A servo motor with 20 N m of peak torque at up to 4,050 rpm drives the wrist reducer of a palletizing robot through three spur gears at once, and needs the input gear between them. Measured outward from the motor shaft's end, the three gears, module 1 with 48 teeth, occupy 8 to 18 mm, with their axes 36 mm from the motor's; inward, the shaft has a 16 mm socket 34 mm deep, with a keyway for a 5 x 5 mm key and an M5 thread in its floor. The gear runs in oil, has to come off for service, and 400 are needed a year.

Centres of 36 mm and 48 teeth at module 1 leave 24 teeth for this gear. Peak torque gives 20/0.012 = 1,670 N at the pitch circle, or 556 N per mesh. Over 10 mm of contact a tooth root bends at about 165 MPa. The teeth meet three gears every turn, so I take 16MnCr5, case-hardened and ground.

The teeth are 12 mm wide and overlap the mating gears by 1 mm at each end. Behind them a 21 mm collar lies just under the 21.5 mm root circle, so the hob runs out freely.

The shank is 0.015 mm over the socket, and an M5 screw through the 5.5 mm bore draws it in. In the 25 mm motor shaft this fit grips with about 9 kN, so the screw must be of class 12.9. A 28 mm key seat, 3 mm deep, backs up the fit. If the key alone held, its 2.5 kN would press on the 2 mm of key that stand in the motor's shaft with 54 MPa. For service, a split puller plate grips behind the teeth, in the 7 mm along the collar, while the puller's spindle pushes on a longer M5 screw of the same class in the shaft's thread.

The model, in FreeCAD:

```python
"""Wrist pinion. Z runs from the end of the motor's shaft into its socket, so the teeth, which lie outward, are at negative Z."""

import math
import FreeCAD as App
import Part
from FreeCAD import Vector

LEAD_IN = 0.8
CLEAR = {3: 3.4, 4: 4.5, 5: 5.5, 6: 6.6, 8: 9, 10: 11, 12: 13.5, 16: 17.5, 24: 25}

# the wrist motor
socket = (16, 34)
width, height, length, depth = 5, 5, 28, 3  # key
screw = 5  # centre screw


def polar(r, angle):
    return Vector(r * math.cos(math.radians(angle)), r * math.sin(math.radians(angle)), 0)


module, teeth, collar, near, far = 1, 24, 21, -7, -19
BACKLASH = 0.05  # of the module
SHANK_TIGHT = 0.015  # the centre screw draws the shank in; at peak torque the key alone would bear 54 MPa


def spline(points):
    curve = Part.BSplineCurve()
    curve.interpolate(points)
    return curve.toShape()


def gear_outline(module, teeth):
    """Involute teeth of 20 degrees, one of them on +X."""
    pitch, pressure = module * teeth / 2, math.radians(20)
    base, root, tip = pitch * math.cos(pressure), pitch - 1.25 * module, pitch + module

    def half(r):
        roll = math.acos(min(base / r, 1))
        return math.degrees((math.pi / 2 - BACKLASH) / teeth + math.tan(pressure) - pressure - math.tan(roll) + roll)

    low = max(base, root)
    radii, edges = [low + (tip - low) * share for share in (0, 0.1, 0.3, 0.6, 1)], []
    for k in range(teeth):
        mid, step = 360 * k / teeth, 360 / teeth
        rising = [polar(r, mid - half(r)) for r in radii]
        falling = [polar(r, mid + half(r)) for r in reversed(radii)]
        if root < low:
            edges.append(Part.LineSegment(polar(root, mid - half(low)), rising[0]).toShape())
        edges.append(spline(rising))
        edges.append(Part.Arc(rising[-1], polar(tip, mid), falling[0]).toShape())
        edges.append(spline(falling))
        if root < low:
            edges.append(Part.LineSegment(falling[-1], polar(root, mid + half(low))).toShape())
        edges.append(Part.Arc(polar(root, mid + half(low)), polar(root, mid + step / 2), polar(root, mid + step - half(low))).toShape())
    return Part.Face(Part.Wire(edges))


def pinion_blank():
    """The turned outline, with a lead-in at both ends and at every step; it stands clear of the tips between their chamfers."""
    tip, neck, shank = module * (teeth + 2) / 2, collar / 2, (socket[0] + SHANK_TIGHT) / 2
    top, room = socket[1] - 2, 1
    profile = [
        (0, far),
        (tip - LEAD_IN, far),
        (tip + room, far + LEAD_IN + room),
        (tip + room, near - LEAD_IN - room),
        (tip - LEAD_IN, near),
        (neck, near),
        (neck, -LEAD_IN),
        (neck - LEAD_IN, 0),
        (shank, 0),
        (shank, top - LEAD_IN),
        (shank - LEAD_IN, top),
        (0, top),
    ]
    points = [Vector(r, 0, z) for r, z in profile]
    blank = Part.Face(Part.makePolygon(points + points[:1])).revolve(Vector(0, 0, 0), Vector(0, 0, 1), 360)
    # the seam lies in a gap between teeth, away from the key
    blank.rotate(Vector(0, 0, 0), Vector(0, 0, 1), 180 + 180 / teeth)
    return blank


def key_seat():
    """The key's slot, from the floor of its seat outward."""
    x, middle, r = socket[0] / 2 - depth, socket[1] / 2 - 1, width / 2
    low, high = middle - length / 2 + r, middle + length / 2 - r
    outline = Part.Wire([
        Part.LineSegment(Vector(x, r, low), Vector(x, r, high)).toShape(),
        Part.Arc(Vector(x, r, high), Vector(x, 0, high + r), Vector(x, -r, high)).toShape(),
        Part.LineSegment(Vector(x, -r, high), Vector(x, -r, low)).toShape(),
        Part.Arc(Vector(x, -r, low), Vector(x, 0, low - r), Vector(x, r, low)).toShape(),
    ])
    return Part.Face(outline).extrude(Vector(height, 0, 0))


end = socket[1]
outline = gear_outline(module, teeth)
outline.translate(Vector(0, 0, far - 1))
gear = pinion_blank().common(outline.extrude(Vector(0, 0, end - far)))
gear = gear.cut(Part.makeCylinder(CLEAR[screw] / 2, end - far + 1, Vector(0, 0, far - 1)))
gear = gear.cut(key_seat())

result = gear
Part.show(result)
```
